Lower half of a plug-in battery pack for a small drone; 200,000 a year. The user slides it in from the rear, releases it with a thumb and draws it out by a finger. It gets dropped.

Datum: rotor-pattern centre, y rearward, z up from the ground, mm.

- Lid: meets you at z 13.6, x ±14.2, y −12 to 49. Its 1.4 screws come down at (±9.8, 2.3) and (±5, 43.4).
- Cell: soft pouch, 20 × 35 × 8, 11.5 g, front at y 6, top at z 11.8. Leads pass forward at x 3.6 and 6.6.
- Charge board: 0.8 thick, underside at z 8.2, x ±12.1, y −11 to 4.4, rear corners notched round the front screws. Nothing is live under its middle. Its sockets face forward between x −10 and 10.7; the lid closes round them.
- Drone: a wall 0.8 thick stands at y −12, with a catching edge at z 5 in a notch 5.8 wide.

Stay above z 2. Fingers must reach nothing live, and the cell must not strike the board.

The catch decides the material. A tongue cut from the floor, 8 mm wide, 1.6 mm thick and 12.1 mm long, carries a barb that hooks 0.7 mm behind the drone's edge. Release strains it by about 1.1 %, which polypropylene stands many times. The barb's heel meets the charge board after 1.1 mm, so a hard thumb can't overbend it. The whole case is one injection moulding with 0.8 mm walls.

The slits beside the tongue are 1 mm wide: too narrow for a finger, but a hairpin could reach live parts through them. I give the tongue its own walled chamber, roofed by the bare middle of the board.

A bulkhead about 1.2 mm thick stands across the cell's whole front face. In a fall it stops the pouch before it reaches the board, and two notches let the leads through. Ribs hold the cell at its sides and rear.

Outside, three small ribs on the tongue guide the thumb, and a rib near the tail gives the finger something to pull. The lowest point is at z 2.4.

CAD program (build123d, mm):

```python
"""Battery case."""

import math
from build123d import *

WALL = 0.8  # PP shells
DRAFT = 1
SHUT_DRAFT = 3  # on the edges of windows and notches, where the mould's halves shut on each other
KEEL_Z = 14.6
TAIL_CORNER, TAIL_Y = (8.5, 49), 49.9
PILOT_D = 1.1
BOSS_D = 2.8
BELLY_Z = 3
PACK_Y = -12
PACK_SEAM_Z = 13.6
TONGUE_W = 8
TONGUE_T = 1.6
TONGUE_ROOT_Y = 0.4
TONGUE_TIP_W = 5
SILL_Z = 5
BARB = 0.7
BULKHEAD_T = 1.2
GRIP_Y = 39.5
PACK_SCREWS = [(9.8, 2.3), (5, 43.4)]
CELL_W = 20
CELL_L = 35
CELL_T = 8
CELL_Y = 23.5
CONTACT_X = 7.7
CONTACT_W = 6
USB_X = -5.5
USB_W = 8.94
PORT_PLAY = 0.15
PCB_T = 0.8
CHARGER_FRONT = -11
CHARGER_Z = 8.2
CELL_TABS = [(6.6, 2.9), (3.6, 2.9)]


def slab(x0, x1, y0, y1, z0, z1, draft=0):
    """A block from its root at z0 to its tip at z1, which is smaller by the draft."""
    (x0, x1), (y0, y1), lean = sorted((x0, x1)), sorted((y0, y1)), abs(z1 - z0) * math.tan(math.radians(draft))
    if not draft:
        return Solid.make_box(x1 - x0, y1 - y0, abs(z1 - z0), Plane((x0, y0, min(z0, z1))))
    return Solid.make_loft([Wire.make_polygon([(x0 + e, y0 + e, z), (x1 - e, y0 + e, z), (x1 - e, y1 - e, z), (x0 + e, y1 - e, z)]) for z, e in ((z0, 0), (z1, lean))], ruled=True)


def pin(x, y, z0, z1, d, draft=0):
    """A round boss or hole from its root at z0 to its tip at z1."""
    root, high = Plane((x, y, z0), z_dir=(0, 0, z1 - z0)), abs(z1 - z0)
    return Solid.make_cone(d / 2, d / 2 - high * math.tan(math.radians(draft)), high, root) if draft else Solid.make_cylinder(d / 2, high, root)


def outline(points, plane=Plane.XY):
    return plane * Face(Wire.make_polygon(points))


def paired(*spots):
    return [(side * x, y) for x, y in spots for side in (1, -1)]


def tail_outline(z, half, forward, front, wall=0):
    """A plan with the tail's bevelled corners and bowed end, moved forward."""
    half, x, y = half - wall, TAIL_CORNER[0] - 0.4 * wall, TAIL_CORNER[1] - forward - 1.05 * wall
    points = [Vector(*p, z) for p in ((-x, y), (-half, y + x - half), (-half, front + wall), (half, front + wall), (half, y + x - half), (x, y))]
    return Wire([*Wire.make_polygon(points, close=False).edges(), Edge.make_three_point_arc(points[-1], (0, TAIL_Y - forward - 1.05 * wall, z), points[0])])


def pack_body(wall=0):
    body = Solid.make_loft([tail_outline(BELLY_Z + wall, 13.2 + 0.1 * wall, 5 - 0.38 * wall, PACK_Y + 0.2, wall), tail_outline(PACK_SEAM_Z, 14.2, 1, PACK_Y + 0.05, wall)], ruled=True)
    return body.fillet(1.4 - wall, [e for e in body.edges().group_by(Axis.Z)[0] if e.center().Y > PACK_Y + 3])


PORT_EDGES = (USB_X - USB_W / 2 - PORT_PLAY, USB_X + USB_W / 2 + PORT_PLAY, CONTACT_X - CONTACT_W / 2 - PORT_PLAY, CONTACT_X + CONTACT_W / 2 + PORT_PLAY)
PORT_SILL_Z = CHARGER_Z + PCB_T - PORT_PLAY
CELL_FRONT, CELL_TOP = CELL_Y - CELL_L / 2, BELLY_Z + WALL + CELL_T


def case_notches():
    """In the front wall: for the charge board's two sockets, round which the lid's apron closes it, and for the tongue."""
    half = TONGUE_W / 2 + 1
    notches = ((PORT_EDGES[0], PORT_EDGES[3], PORT_SILL_Z), (-half, half, BELLY_Z + WALL / 2))
    return [slab(x0, x1, PACK_Y - 1, CHARGER_FRONT + 0.2, z, KEEL_Z, -SHUT_DRAFT) for x0, x1, z in notches]


floor, half, barb_y = BELLY_Z + WALL, TONGUE_W / 2, PACK_Y - WALL - 0.5
boss_x, boss_y = PACK_SCREWS[0]
with BuildPart() as case:
    add(pack_body())
    add(pack_body(WALL), mode=Mode.SUBTRACT)
    add([pin(*spot, floor - 0.2, PACK_SEAM_Z, BOSS_D + 0.2, 0.6) for spot in paired(*PACK_SCREWS)])
    # Ribs round the cell and under the charge board
    for side in (1, -1):
        add([slab(side * (CELL_W / 2 + 0.2), side * 15, y - 0.5, y + 0.5, floor - 0.2, floor + 3.6, DRAFT) & pack_body(WALL / 2) for y in (CELL_Y - 10, CELL_Y + 10)])
        add(slab(side * 10.6, side * 11.6, CHARGER_FRONT - 0.4, boss_y, floor - 0.2, CHARGER_Z, 0.6))
    add(slab(-3, 3, CELL_Y + CELL_L / 2 + 0.2, CELL_Y + CELL_L / 2 + 1.3, floor - 0.2, floor + 2.8))
    # A bulkhead takes the cell's whole front face in a crash; it is tied to both side walls, both bosses and the tongue's chamber, and notched for the leads
    add(slab(-15, 15, CELL_FRONT - 0.1 - BULKHEAD_T - 0.1, CELL_FRONT - 0.1, floor - 0.2, CELL_TOP, 0.5) & pack_body(WALL / 2))
    add([slab(x - 0.5, x + 0.5, y + 1, CELL_FRONT - 1, floor - 0.2, CELL_TOP - 0.2, 0.5) for x, y in paired((boss_x, boss_y))])
    add([slab(x - 0.6, x + 0.6, CELL_FRONT - 2, CELL_FRONT, CELL_TOP - 1.6, CELL_TOP + 1) for x, _ in CELL_TABS], mode=Mode.SUBTRACT)
    # The tongue has a chamber of its own, roofed by the bare middle of the charge board, so that its slits lead to nothing live
    add([slab(side * (half + 1.05), side * (half + 1.95), CHARGER_FRONT - 0.4, TONGUE_ROOT_Y + 0.5, floor - 0.2, CHARGER_Z, 0.6) for side in (1, -1)])
    add(slab(-half - 1.9, half + 1.9, TONGUE_ROOT_Y, TONGUE_ROOT_Y + 1.2, floor - 0.2, CHARGER_Z, 0.6))
    add([slab(x - 0.5, x + 0.5, TONGUE_ROOT_Y + 0.5, CELL_FRONT - 1, floor - 0.2, z, 0.6) for x, z in ((-half, CHARGER_Z), (0, CHARGER_Z), (half, CHARGER_Z - 2))])
    # Outside: a rim round the tongue, and a rib for the finger that draws the pack out
    add(slab(-half - 2, half + 2, PACK_Y + 0.8, TONGUE_ROOT_Y + 1.1, BELLY_Z + 0.1, BELLY_Z - 0.3, 20))
    add(slab(-4, 4, GRIP_Y - 0.7, GRIP_Y + 0.7, BELLY_Z + 0.1, BELLY_Z - 0.6, 15))
    add([*case_notches(), slab(-half - 1, half + 1, PACK_Y, TONGUE_ROOT_Y, BELLY_Z - 1, floor + 1)], mode=Mode.SUBTRACT)
    # The tongue, its thumb ribs, and its barb with a lead-in of 30 degrees; the barb's heel stops on the charge board
    add(slab(-half, half, PACK_Y + 0.3, TONGUE_ROOT_Y + 0.6, BELLY_Z, BELLY_Z + TONGUE_T))
    add([slab(-half + 1, half - 1, y - 0.4, y + 0.4, BELLY_Z, BELLY_Z - 0.4) for y in (PACK_Y + 2.5, PACK_Y + 5, PACK_Y + 7.5)])
    barb = [(PACK_Y + 1.8, BELLY_Z + 0.5), (PACK_Y + 1.7, SILL_Z + 2.1), (PACK_Y + 0.5, SILL_Z + 2.1), (barb_y - 2.4, SILL_Z + 1.4), (barb_y - 2.4, SILL_Z + 0.5), (barb_y - 0.3, SILL_Z - BARB),
            (barb_y, SILL_Z - BARB), (barb_y, SILL_Z + 0.2), (PACK_Y + 0.3, SILL_Z + 0.2), (PACK_Y + 0.3, BELLY_Z + 0.5)]
    extrude(outline(barb, Plane.YZ), TONGUE_TIP_W / 2, both=True)
    add([pin(*spot, PACK_SEAM_Z - 5, PACK_SEAM_Z, PILOT_D) for spot in paired(*PACK_SCREWS)], mode=Mode.SUBTRACT)

result = case.part
```
